- Job: close the top of a micro linear servo, guide its sliding nut from above and clamp its frame to the circuit board.
- Datum: board top, under the screw, mid-travel; x towards the lead, y towards the motor.
- Nut: back 2.8 mm wide, running under the cover at 4.45 mm height. Its horn, 3.0 mm along x and 1.0 mm thick, passes through, moves ±4.9 mm and must not turn about the screw, whose axis is at 3.0 mm height.
- Frame: seats at 4.45 mm height for x beyond ±6.9, up to ±7.7, between posts 3.3 mm apart. Rails 3.75 mm wide overall. A pad 5.9 mm long and 1.35 mm high reaches y -2.2 at x 0.
- Motor cage: radius 2.75 mm about y 4.3, height 3.0, from x -7.7 to 0.45. On the same axis the motor, 4.0 mm in diameter, runs on to x 5.35, and its terminal disc, 4.1 mm in diameter, to x 5.75.
- Board: 0.8 mm thick; slots 1.8 x 1.0 mm at (±3.75, -2.1) and (3.75, 2.1); 1.8 mm free below.
- Load: 3.3 N upwards from the nut.
- 200,000 a year, as light as possible.

The nut pushes up, so the cover must be tied to the board, and it must weigh little. Sheet aluminium 5052-H32, 0.3 mm thick, does both, and a progressive die suits 200,000 a year. Inside bends are 0.3 mm, one thickness.

- The section is a channel 4.4 mm wide. Flat tongues at both ends rest on the frame's seats.
- The slot is 14.0 x 1.2 mm. The horn sweeps 3.0 + 9.8 = 12.8 mm, and 0.1 mm a side would limit its turning to about 3°.
- Three tabs, 1.3 mm wide, pass through the board and fold under it. The skirts end 0.2 mm above the board, so folding pulls the cover onto the frame.
- The motor-side skirt stops at the cage. Beyond it only a flat eave remains, which is the cover's softest place.
- A 6.2 x 1.5 mm notch clears the frame's pad.

The model, in CadQuery:

```python
"""Cover."""

import math
import cadquery as cq

BOARD_T = 0.8
HOUSING_L = 15.4
HOUSING_H = 4.75
POST_L = 1.15
CAGE_L = 8.15
SEAM = 0.15  # between the cover's cut edges and the frame
COVER_T, COVER_R = 0.3, 0.3
COVER_W = 4.4
TONGUE_W = COVER_W - 2 * (COVER_T + COVER_R)
SKIRT_L = HOUSING_L - 2 * (POST_L + SEAM)
SKIRT_LIFT = 0.2  # clear of the board and its copper, so that the tabs clamp the frame
SLOT_L, SLOT_W = 14.0, 1.2
NOTCH_L, NOTCH_H = 6.2, 1.5
TAB_W, TAB_FOLD = 1.3, 0.7  # TAB_FOLD: the flat that lies under the board
TAB_X = (NOTCH_L + TAB_W) / 2
EAVE_Y, RELIEF_W = 1.9, 0.3  # the flat edge beside the motor cage
SHORT_SKIRT_X = -HOUSING_L / 2 + CAGE_L + SEAM
LOW = (True, True, False)
TAB_DROP = BOARD_T - COVER_R + math.pi / 2 * (COVER_R + COVER_T / 2) + TAB_FOLD  # a straight tab's tip, below the board's top
folded = True

half, inner = COVER_W / 2, COVER_W / 2 - COVER_T

# the channel section
skirt = cq.Workplane("XY", origin=(0, 0, SKIRT_LIFT))
inside = (
    skirt.box(SKIRT_L, 2 * inner, HOUSING_H - COVER_T - SKIRT_LIFT, centered=LOW)
    .edges("|X and >Z")
    .fillet(COVER_R)
)
cover = (
    skirt.box(SKIRT_L, COVER_W, HOUSING_H - SKIRT_LIFT, centered=LOW)
    .edges("|X and >Z")
    .fillet(COVER_R + COVER_T)
    .cut(inside)
)

# the inner skirt stops at the motor cage, and the outer one has a notch
cover = cover.cut(
    cq.Workplane("XY", origin=(SHORT_SKIRT_X - SKIRT_L, TONGUE_W / 2, 0))
    .box(SKIRT_L, COVER_W, HOUSING_H, centered=False)
).cut(
    cq.Workplane("XY", origin=(0, -half, 0))
    .box(NOTCH_L, 4 * COVER_T, NOTCH_H, centered=LOW)
)

# tongues, eave and the horn's slot
roof_z = HOUSING_H - COVER_T
roof = cq.Workplane("XY", origin=(0, 0, roof_z))
tongues = roof.box(HOUSING_L, TONGUE_W, COVER_T, centered=LOW)
eave = cq.Workplane("XY", origin=(-SKIRT_L / 2, 0, roof_z)).box(
    SKIRT_L / 2 + SHORT_SKIRT_X - RELIEF_W, EAVE_Y, COVER_T, centered=False
)
slot = roof.box(SLOT_L, SLOT_W, COVER_T, centered=LOW).edges("|Z").fillet(COVER_T / 2)
cover = cover.union(tongues).union(eave).cut(slot)

# three tabs, folded under the board
for x, side in ((-TAB_X, -1), (TAB_X, -1), (TAB_X, 1)):
    tab = cq.Workplane("YZ", origin=(x, 0, 0)).moveTo(side * half, SKIRT_LIFT)
    if folded:
        bend_y, tip_y = side * TONGUE_W / 2, side * (TONGUE_W / 2 - TAB_FOLD)
        tab = (
            tab.lineTo(side * half, -BOARD_T + COVER_R)
            .tangentArcPoint((bend_y, -BOARD_T - COVER_T), relative=False)
            .lineTo(tip_y, -BOARD_T - COVER_T)
            .lineTo(tip_y, -BOARD_T)
            .lineTo(bend_y, -BOARD_T)
            .tangentArcPoint((side * inner, -BOARD_T + COVER_R), relative=False)
        )
    else:
        tab = tab.lineTo(side * half, -TAB_DROP).lineTo(side * inner, -TAB_DROP)
    tab = tab.lineTo(side * inner, SKIRT_LIFT).close().extrude(TAB_W / 2, both=True)
    cover = cover.union(tab)

result = cover
```
